- Drives the barrel and charge impeller of an axial piston pump from a bulldozer's gear case.
- Datum: mounting face; distances run rearward.
- Drive hub: SAE J744, 17 teeth, 12/24 pitch, 30°; the shaft reaches 62 mm forward of the datum.
- Lip seal: 45 mm, at 0.5 to 7.5 mm, changed from the front with the case closed.
- Taper roller bearings: 50 mm bore, back face at 60.75 mm; 30 mm bore, back face at 229.25 mm.
- Barrel: 22 teeth, module 2, 25°, from 114.5 to 156.5 mm. A ball guide has the same teeth from 106 to 112.5 mm.
- Port block: 26.15 mm bore, ending at 262 mm.
- Impeller: 20 mm bore, 6 mm key, from 313 to 335 mm, held by a circlip.
- Load: 466 N m at 2,000 rpm, and 16.2 kN sideways at 124 mm, which is 75 mm from the front rollers and 116 mm from the rear ones.
- 400 a year.

The shaft carries the barrel's side load as well as the torque. Bending is 16.2 kN x 75 x 116 / 191 = 740 N m, or 109 MPa on the 41 mm root of the barrel spline. Torsion is highest in the 32.5 mm neck behind the drive teeth: 466 N m gives 69 MPa. 42CrMo4 has reserve for both, and it can be induction-hardened where teeth, seal and bearings work.

It is turned, hobbed and ground on its seats. Apart from the necks, diameters fall both ways from a 58 mm collar, so each piece slides on from its own end. A cone from 41.5 to 45 mm leads a new seal's lip onto its seat.

The barrel teeth run from 106 to 146 mm. The side load at 124 mm thus falls within their grip and can't tip the barrel. Beside both splines the shaft is 0.3 mm under the root, so the hob runs out freely. The drive end has a 7/16-14 thread.

The part in FreeCAD (millimetres):

```python
"""Shaft. The origin is the middle of the mounting face, and z runs forward to the drive end: places behind the face are negative. Names that end in _X are places along z."""

import math
import FreeCAD as App
import Part
from FreeCAD import Vector

AXIS = Vector(0, 0, 1)
BELOW = Vector(0, 0, -1)


def polar(r, angle):
    return Vector(r * math.cos(math.radians(angle)), r * math.sin(math.radians(angle)), 0)


BREAK, FINE_BREAK = 0.5, 0.2  # chamfers on the cut edges that a hand meets
FIT = 0.03
TIGHT = 0.03
# bearings: bore, width
FRONT_BEARING = (50, 24.75)  # ISO 355, 32210
REAR_BEARING = (30, 21.25)  # ISO 355, 32206
FRONT_CUP_X = -36
REAR_CUP_X = -250.5
SEAL_D = 45
# splines: teeth, module, angle; involute, with a flat root
DRIVE_SPLINE = (17, 25.4 / 12, 30)  # SAE J744 C-C, 1 1/2 inch, 17 teeth, 12/24 pitch
SHAFT_END_X, DRIVE_SPLINE_X, SEAL_SEAT_X, SPLINE_PLAY = 62, 28, 4, 0.05
END_TAP, END_SINK = (11.11, 28, 1.814), 15  # 7/16-14 UNC: diameter, depth, pitch
BARREL_SPLINE, BARREL_SPLINE_X = (22, 2, 25), (-146, -106)
COLLAR = (58, -65)
TAIL_D = 26
TAIL_END_X = -339
IMPELLER_BORE = 20
IMPELLER_HUB = (30, 22)
IMPELLER_X = -335
KEY, KEYWAY, TAIL_CLIP, TAIL_SLOT = (6, 14), (3.5, 2.8), (19, 1.2), 1.3  # DIN 6885 and DIN 471
FRONT_CONE_X, REAR_CONE_X = FRONT_CUP_X - FRONT_BEARING[1], REAR_CUP_X + REAR_BEARING[1]
HUB_X, KEY_X = IMPELLER_X + IMPELLER_HUB[1], IMPELLER_X + IMPELLER_HUB[1] / 2


def drill(shape, place, way, d, depth, pitch):
    """Cuts a tapped hole; under the thread the tap drill goes three pitches further."""
    shape = shape.cut(Part.makeCylinder(d / 2, depth, place, way))
    return shape.cut(Part.makeCylinder((d - pitch) / 2, depth + 3 * pitch, place, way))


def turned(points):
    """A round piece from the (diameter, z) corners of its section."""
    corners = [Vector(d / 2, 0, z) for d, z in points]
    section = Part.Face(Part.makePolygon(corners + corners[:1]))
    return section.revolve(Vector(0, 0, 0), AXIS, 360)


def spline_sizes(spline):
    """Root and tip diameter of the shaft's teeth."""
    teeth, module, _ = spline
    return module * (teeth - 1.5), module * (teeth + 1)


def half_tooth(spline, d, play):
    """Half the angle that a tooth covers on the diameter d."""
    teeth, module, angle = spline
    pitch_d = module * teeth

    def involute(d):
        a = math.acos(pitch_d * math.cos(math.radians(angle)) / d)
        return math.tan(a) - a

    return math.degrees((math.pi * module / 2 + play) / pitch_d + involute(pitch_d) - involute(d))


def spline_flanks(spline):
    """Three points on each flank, all round."""
    teeth = spline[0]
    root, tip = spline_sizes(spline)
    rise = [(d / 2, half_tooth(spline, d, -SPLINE_PLAY)) for d in (root, (root + tip) / 2, tip)]
    return [[polar(r, 360 * (k + 0.5) / teeth - side * half) for r, half in rise[::side]] for k in range(teeth) for side in (1, -1)]


def spline_face(spline):
    flanks = spline_flanks(spline)
    edges = []
    for flank, following in zip(flanks, flanks[1:] + flanks[:1]):
        start, end = flank[-1], following[0]
        middle = start + end
        middle = middle * (end.Length / middle.Length)
        edges.append(Part.Arc(*flank).toShape())
        edges.append(Part.Arc(start, middle, end).toShape())
    return Part.Face(Part.Wire(edges))


DRIVE_ROOT, DRIVE_TIP = spline_sizes(DRIVE_SPLINE)
BARREL_ROOT, BARREL_TIP = spline_sizes(BARREL_SPLINE)
SPLINES = [(DRIVE_SPLINE, DRIVE_SPLINE_X - 3, SHAFT_END_X), (BARREL_SPLINE, BARREL_SPLINE_X[0] - 3, BARREL_SPLINE_X[1] + 3)]
SHAFT = [  # (diameter, z) from the drive end; each spline runs out over a neck under its root
    (0, SHAFT_END_X), (DRIVE_TIP, SHAFT_END_X), (DRIVE_TIP, DRIVE_SPLINE_X), (DRIVE_ROOT - 0.3, DRIVE_SPLINE_X - 3),
    (DRIVE_ROOT - 0.3, SEAL_SEAT_X + 4), (SEAL_D - 3.5, SEAL_SEAT_X), (SEAL_D, SEAL_SEAT_X - 4), (SEAL_D, FRONT_CUP_X + 1),
    (FRONT_BEARING[0] + TIGHT, FRONT_CUP_X - 1.5), (FRONT_BEARING[0] + TIGHT, FRONT_CONE_X),
    (COLLAR[0] - 2 * BREAK, FRONT_CONE_X), (COLLAR[0], FRONT_CONE_X - BREAK), COLLAR,
    (BARREL_ROOT - 0.3, COLLAR[1] - 6), (BARREL_ROOT - 0.3, BARREL_SPLINE_X[1] + 3), (BARREL_TIP, BARREL_SPLINE_X[1]),
    (BARREL_TIP, BARREL_SPLINE_X[0]), (BARREL_ROOT - 0.3, BARREL_SPLINE_X[0] - 3), (BARREL_ROOT - 0.3, REAR_CONE_X + BREAK), (BARREL_ROOT - 0.3 - 2 * BREAK, REAR_CONE_X),
    (REAR_BEARING[0] + TIGHT, REAR_CONE_X), (REAR_BEARING[0] + TIGHT, REAR_CUP_X + 1.5), (TAIL_D, REAR_CUP_X), (TAIL_D, HUB_X + 2),
    (TAIL_D - 2, HUB_X), (IMPELLER_BORE - FIT, HUB_X), (IMPELLER_BORE - FIT, TAIL_END_X + 1), (IMPELLER_BORE - 2, TAIL_END_X),
    (0, TAIL_END_X),
]

shaft = turned(SHAFT)
for spline, start, end in SPLINES:
    teeth = spline_face(spline).extrude(Vector(0, 0, end - start))
    gaps = Part.makeCylinder(COLLAR[0] / 2, end - start).cut(teeth)
    shaft = shaft.cut(gaps.translated(Vector(0, 0, start)))

# the drive teeth are bevelled from the root at the shaft's end to the tip 2 mm below;
# only the corners of the teeth are cut off, so that the root edges stay whole
bevel_d = 2 * DRIVE_TIP - DRIVE_ROOT
bevel = turned([(DRIVE_ROOT, SHAFT_END_X), (bevel_d, SHAFT_END_X), (bevel_d, SHAFT_END_X - 4)])
shaft = shaft.cut(shaft.common(bevel))

flank_ends = [e for e in shaft.Edges if SHAFT_END_X - 1.9 < e.CenterOfMass.z < SHAFT_END_X - 0.1]
end_edges = [e for e in shaft.Edges if e.CenterOfMass.z > SHAFT_END_X - 0.01]
root_ends = sorted(end_edges, key=lambda e: e.Length)[:DRIVE_SPLINE[0]]
shaft = shaft.makeChamfer(FINE_BREAK, flank_ends + root_ends)

slot_base = Vector(0, 0, IMPELLER_X - TAIL_SLOT)
clip_slot = Part.makeCylinder(IMPELLER_BORE / 2, TAIL_SLOT, slot_base).cut(Part.makeCylinder(TAIL_CLIP[0] / 2, TAIL_SLOT, slot_base))
shaft = shaft.cut(clip_slot)

key_floor, key_r = IMPELLER_BORE / 2 - KEYWAY[0], KEY[0] / 2
low, high = KEY_X - KEY[1] / 2 + key_r, KEY_X + KEY[1] / 2 - key_r
keyway = Part.Wire([
    Part.LineSegment(Vector(key_floor, key_r, low), Vector(key_floor, key_r, high)).toShape(),
    Part.Arc(Vector(key_floor, key_r, high), Vector(key_floor, 0, high + key_r), Vector(key_floor, -key_r, high)).toShape(),
    Part.LineSegment(Vector(key_floor, -key_r, high), Vector(key_floor, -key_r, low)).toShape(),
    Part.Arc(Vector(key_floor, -key_r, low), Vector(key_floor, 0, low - key_r), Vector(key_floor, key_r, low)).toShape(),
])
shaft = shaft.cut(Part.Face(keyway).extrude(Vector(KEY[0], 0, 0)))

shaft_end = Vector(0, 0, SHAFT_END_X)
shaft = drill(shaft, shaft_end, BELOW, *END_TAP)
shaft = shaft.cut(Part.makeCone(END_SINK / 2, 0, END_SINK / 2, shaft_end, BELOW))

result = shaft
Part.show(result)
```
